The installer wires a remote fan to 230 V terminals on a steel ledge beside our power box. They need a cover that only a tool removes.

Datum: the ledge's top, and the inner face of an upstand at its rear, 68 mm wide and 24 mm high. The terminal strip is centred, 78 mm in front of the upstand. It is 47 mm long front to back, 16.5 mm wide and 13 mm high. Two cord bushings, 17 mm across, pass through the upstand 13 mm above the ledge and 11 mm either side of the middle, and reach 11 mm inside.

Screws of 3.5 mm come up through the ledge: one 26 mm left of the middle and 132 mm from the upstand, the other 26 mm right and 32 mm from it. The cover needs its own M4 earth stud. The power box is 43 mm to the right. Dry cabinet, 2,000 a year.

Mains wiring calls for an earthed metal hood with no opening a finger can enter. This one is 1 mm galvanised steel, cut and bent: a top, two sides and a front. The upstand closes the rear, with a 1 mm gap.

It is 68 mm wide, like the upstand. At 24 mm high it clears the bushings by at least 1.5 mm. Its length of 162 mm leaves some 60 mm in front of the strip, where the cores can turn.

Each side has a 14 mm flange turned inward on the ledge. The two screws bite into 2.8 mm holes there from below, so no screw shows on top. The flanges stay clear of the strip.

A 4 mm hole in the right side takes a pressed-in earth stud, 133 mm from the upstand and ahead of the strip, where a nut can be reached before the cover goes on. Corner reliefs and 0.2 mm gaps let the sides fold without welding.

The model, in CadQuery:

```python
"""Terminal cover. z = 0 is the ledge's underside, 1 mm below its top; the upstand's inner face is at y = 98, and the cover's front faces -Y."""

import cadquery as cq

SIDES = (-1, 1)
T = 1  # sheet, bent with an inside radius of one thickness
GAP = 0.2  # between the walls at a box's corner
PILOT = 2.8
POWER_D = 200
POWER_Y = POWER_D / 2
CAP_W, CAP_L, CAP_H = 68, 162, 24  # cover of the fan terminals

BACK_Y = POWER_Y - T  # outside of the power box's rear wall
CAP_SCREWS = [(s * (CAP_W / 2 - 8), 16 + s * 50) for s in SIDES]

x, top, rear = CAP_W / 2, T + CAP_H, BACK_Y - 2 * T
front = rear - CAP_L

# top, side walls and the flanges turned in below them
channel = (
    cq.Workplane("XZ", origin=(0, rear, T + CAP_H / 2))
    .rect(CAP_W, CAP_H)
    .extrude(CAP_L - T - GAP)
    .edges("|Y")
    .fillet(2 * T)
    .faces("|Y")
    .shell(-T)
)
opening = cq.Workplane("XY", origin=(0, (front + rear) / 2, T)).box(2 * (x - 14), 2 * CAP_L, 2 * T)
relief = cq.Workplane("XY", origin=(0, front, top)).box(2 * CAP_W, 5 * T, 5 * T)
channel = channel.cut(opening).cut(relief)

# front wall, bent down from the top
front_wall = (
    cq.Workplane("YZ")
    .moveTo(0, top)
    .lineTo(front + 2 * T, top)
    .tangentArcPoint((front, top - 2 * T), relative=False)
    .lineTo(front, T)
    .lineTo(front + T, T)
    .lineTo(front + T, top - 2 * T)
    .tangentArcPoint((front + 2 * T, top - T), relative=False)
    .lineTo(0, top - T)
    .close()
    .extrude(CAP_W / 2 - T - GAP, both=True)
)
reliefs = (
    cq.Workplane("XY", origin=(0, front, top))
    .pushPoints([(s * x, 0) for s in SIDES])
    .box(5 * T, 2 * CAP_L, 5 * T)
)
front_wall = front_wall.cut(reliefs)

screw_holes = cq.Workplane("XY").pushPoints(CAP_SCREWS).circle(PILOT / 2).extrude(4)
earth_hole = cq.Workplane("YZ", origin=(x, -35, 14)).circle(4 / 2).extrude(4, both=True)

result = channel.union(front_wall).cut(screw_holes).cut(earth_hole)
```
